A thruster pod must be carried beside the tail of an underwater vehicle, port and starboard, by one design: 100 a year.

Datum: the middle of the seat on the fairing, X forward, Y outboard, in mm. The seat is a pocket 36.4 long and 22.4 high. Inside it a socket 36.4 long and 13.3 high goes 27.5 deep. Two M4 screws come up through its floor at X -8 and 11.5, Y -22.5.

The pod has a flat, 12.8 wide, from (-6.4, 32.0) to (-49.2, 18.1), with M4 threads at (-33.0, 23.4) and (-42.5, 20.3). Their screws are driven from the hull side before the pod is fitted. A 4.5 mm cable leaves the flat squarely at (-16.4, 28.8) and must reach the socket's inner end unseen. A plug 15 mm in diameter is moulded on its far end.

The pod's axis lies 20 behind its flat. Thrust is 37 N along it, and people will lift with 125 N there. Sea water.

The handling load governs. From the pod's axis to the foot is 45 mm, so 125 N bends the strut with 5,600 N mm. I make the strut 15 mm long in the flow and 8 mm thick. With the cable's 5 mm hole through it, that section sees 37 MPa, and thrust adds about 6 MPa. 6061-T6 carries this easily.

A tenon 36 x 13 mm fills the socket and takes the moment; two M4 threads run through it for the screws from below. A foot 36 x 22 x 6 mm covers the opening. On the pod lies an arm 45 mm long, 13 mm wide and 9 mm thick, with two clearance holes.

The tenon's aft corner is cut away, which leads it in and lets a driver reach the nearer of the pod's screws.

The cable's plug does not pass the 5 mm hole. So the cable's bare end is threaded through the pylon, from the tenon's end, and into the pod before it is spliced to the motor.

The shape is symmetrical about its middle plane, so one part serves both sides. It is milled from plate on two faces. In a third clamping, square to the pod's flat, the cable's hole, 59 mm long, and the arm's two holes are drilled. Then it is hard anodised and painted.

The model, in CadQuery:

```python
"""Pylon."""

import math
import cadquery as cq

BRACKET_Y = 69
TENON_Y = 64
POD_AT, TOE = (-41, 158), 18
POD_D = 42
LEAD_Z = 60.5
LEAD_HOLE = 5
POD_FLAT, SADDLE_Z, SADDLE_T, SADDLE_W, SADDLE_BOLTS = 20, (50, 95), 9, 13, (78, 88)
STRUT_Z, STRUT_CHORD, STRUT_T, STRUT_BLEND = 57.5, 15, 8, 3
PYLON_FOOT_X, PYLON_FOOT_Y, PYLON_FOOT_SIZE, PYLON_FOOT_ROUND = -76, 91.5, (36, 6, 22), 4
PYLON_BOLTS = [(x, BRACKET_Y - PYLON_FOOT_Y) for x in (-8, 11.5)]
TENON_LEAD, TENON_CUT = 4, (6, 17.5)  # its cut corners lead it in, and let a driver pass to the pod's screw
THREADS = {3: (0.5, 2.5, 3.4), 4: (0.7, 3.3, 4.5), 5: (0.8, 4.2, 5.5), 6: (1, 5, 6.6)}
CLEAR = {d: row[2] for d, row in THREADS.items()}


def sin(degrees):
    return math.sin(math.radians(degrees))


def cos(degrees):
    return math.cos(math.radians(degrees))


# x runs along the thruster's axis, the normal points from the thruster to the pylon's foot
POD_IN_PYLON = cq.Plane(
    origin=(POD_AT[0] - PYLON_FOOT_X, POD_AT[1] - PYLON_FOOT_Y, 0),
    xDir=(-cos(TOE), -sin(TOE), 0),
    normal=(sin(TOE), -cos(TOE), 0),
)


def pod_point(x, z):
    """Where a point of the port thruster's level plane lies in the pylon, whose origin is the middle of its foot's sole."""
    at = POD_IN_PYLON.toWorldCoords((z, 0, x))
    return at.x, at.y


def strut_reach(z, y):
    """How far from the thruster's axis the line at z meets the pylon's height y."""
    return (POD_AT[1] - z * sin(TOE) - PYLON_FOOT_Y - y) / cos(TOE)


def tenon_outline():
    x, end = PYLON_FOOT_SIZE[0] / 2, TENON_Y - PYLON_FOOT_Y
    return [(-x, 0), (-x, end + TENON_CUT[1]), (TENON_CUT[0] - x, end), (x - TENON_LEAD, end), (x, end + TENON_LEAD), (x, 0)]


def pylon_plate():
    """The pylon from above: tenon, foot, strut and the arm that lies on the pod."""
    long, thick, _ = PYLON_FOOT_SIZE
    fore, aft, back = STRUT_Z - STRUT_CHORD / 2, STRUT_Z + STRUT_CHORD / 2, POD_FLAT + SADDLE_T
    inner = [pod_point(strut_reach(fore, thick), fore), pod_point(back, aft), pod_point(strut_reach(aft, thick), aft)]
    outline = [
        *tenon_outline()[1:-1], (long / 2, thick), inner[0], pod_point(POD_FLAT, fore), pod_point(POD_FLAT, SADDLE_Z[1]),
        pod_point(back, SADDLE_Z[1]), inner[1], inner[2], (-long / 2, thick),
    ]
    return (
        cq.Workplane("XY")
        .polyline(outline).close()
        .extrude(STRUT_T / 2, both=True)
        .edges("|Z")
        .filter(lambda e: any(math.hypot(e.Center().x - x, e.Center().y - y) < 0.01 for x, y in inner))
        .fillet(STRUT_BLEND)
    )


pod_flat = cq.Workplane(POD_IN_PYLON).workplane(offset=POD_FLAT)

saddle = (
    pod_flat.center(sum(SADDLE_Z) / 2, 0)
    .rect(SADDLE_Z[1] - SADDLE_Z[0], SADDLE_W)
    .extrude(SADDLE_T)
)

foot = (
    cq.Workplane("XZ")
    .rect(PYLON_FOOT_SIZE[0], PYLON_FOOT_SIZE[2])
    .extrude(-PYLON_FOOT_SIZE[1])
    .edges("|Y")
    .fillet(PYLON_FOOT_ROUND)
)

# the tenon passes through the fairing, and is screwed from below
tenon = cq.Workplane("XY").polyline(tenon_outline()).close().extrude(SADDLE_W / 2, both=True)

pylon_bolts = cq.Workplane("XY").pushPoints(PYLON_BOLTS).circle(4 / 2).extrude(SADDLE_W, both=True)
saddle_bolts = pod_flat.pushPoints([(z, 0) for z in SADDLE_BOLTS]).circle(CLEAR[4] / 2).extrude(SADDLE_T + 1)
lead = pod_flat.center(LEAD_Z, 0).circle(LEAD_HOLE / 2).extrude(2 * POD_D)

result = (
    pylon_plate()
    .union(saddle)
    .union(foot)
    .union(tenon)
    .cut(pylon_bolts)
    .cut(saddle_bolts)
    .cut(lead)
)
```
